The lower end of an upright busbar enclosure is open, and with the cabinet's bottom door open a hand can get below it. Design the part that shuts it.

Heights are from the floor, depths from the doors' face. The enclosure's underside is at 380 mm. It is 236 mm wide and reaches from 302 to 375 mm deep. Inside, three live bars at 380 V end at 410 mm. No finger may reach them, and live metal needs 5.5 mm of clearance.

The enclosure hangs on the rear face of an earthed steel plate, at a depth of 302 mm, which runs on below it to 345 mm. That strip has two M5 threads at a height of 357 mm, 80 mm each side of the enclosure's middle. They are reached from behind.

Nothing rests on the part. Indoor cabinet; 400 a year.

An angle closes the opening and brings its own fixing. Its shelf is 236 mm wide and 73 mm deep, the full underside of the enclosure, and lies against it at 380 mm, so there is no gap for a finger.

The other leg has to point down, as the enclosure takes the plate's rear face above. It is 35 mm high and ends level with the plate's lower edge. Its two 5.5 mm holes sit 21 mm below the shelf, which leaves room for the screw heads and a driver.

Steel is acceptable this close to live bars because they end 30 mm above the shelf, against the 5.5 mm asked. Screwed to the earthed plate, the cover is earthed as well.

It is laser cut from 2 mm galvanised sheet and bent once. The zinc is protection enough indoors, and 400 a year of such a simple shape need no tool.

The model, in FreeCAD:

```python
"""Bus end cover."""

import math

import FreeCAD as App
import Part
from FreeCAD import Vector

PLATE_T = 2  # doors, walls, shelves and mounting plates
CLEAR = {3: 3.4, 4: 4.5, 5: 5.5, 6: 6.6, 8: 9, 10: 11, 12: 13.5}  # clearance holes, ISO 273
FRAME_X = 295  # sheets and screw heads stay within the width
POST_W = 30
INNER_X = FRAME_X - POST_W
MULLION_X = 200  # its web
BUS_PLATE_Y = 300
BUS_PLATE_Z = (345, 2470)
BAY_LEFT = -INNER_X + PLATE_T
BAY_RIGHT = MULLION_X - POST_W - PLATE_T
BAY_X = (BAY_LEFT + BAY_RIGHT) / 2
END_COVER_SCREWS = [(BAY_X - 80, 357), (BAY_X + 80, 357)]
BARRIER_W = 236
BARRIER_L = 300
BARRIER_D = 35
BARRIER_ZS = [380 + k * BARRIER_L for k in range(6)]
DROP_Y = BUS_PLATE_Y + PLATE_T + BARRIER_D
LAMINATE_T = 3  # shutters and covers


def holes(d, points, reach=4):
    """Holes along y, which reach so far to each side of their points."""
    return [Part.makeCylinder(d / 2, 2 * reach, Vector(x, y - reach, z), Vector(0, 1, 0)) for x, y, z in points]


def folded(x, line, t, r=None):
    """The section at x of a strip t thick, which goes up, then folds towards +y, along its middle line with inside radius r (one thickness if left out)."""
    r = r or t
    (y, z0), (_, z), (y1, _) = line
    yc, zc = y + t / 2 + r, z - t / 2 - r  # centre of the bend

    def bend(radius):
        d = radius * math.sqrt(0.5)
        return Part.Arc(Vector(x, yc - radius, zc), Vector(x, yc - d, zc + d), Vector(x, yc, zc + radius)).toShape()

    edges = [
        Part.makeLine(Vector(x, y - t / 2, z0), Vector(x, y - t / 2, zc)),
        bend(r + t),
        Part.makeLine(Vector(x, yc, z + t / 2), Vector(x, y1, z + t / 2)),
        Part.makeLine(Vector(x, y1, z + t / 2), Vector(x, y1, z - t / 2)),
        Part.makeLine(Vector(x, y1, z - t / 2), Vector(x, yc, z - t / 2)),
        bend(r),
        Part.makeLine(Vector(x, y + t / 2, zc), Vector(x, y + t / 2, z0)),
        Part.makeLine(Vector(x, y + t / 2, z0), Vector(x, y - t / 2, z0)),
    ]
    return Part.Face(Part.Wire(edges))


y, z = BUS_PLATE_Y + 1.5 * PLATE_T, BARRIER_ZS[0] - PLATE_T / 2
section = folded(BAY_X - BARRIER_W / 2, [(y, BUS_PLATE_Z[0]), (y, z), (DROP_Y + BARRIER_D + LAMINATE_T, z)], PLATE_T)
cover = section.extrude(Vector(BARRIER_W, 0, 0))
cover = cover.cut(holes(CLEAR[5], [(x, y, z) for x, z in END_COVER_SCREWS]))

result = cover
Part.show(result)
```
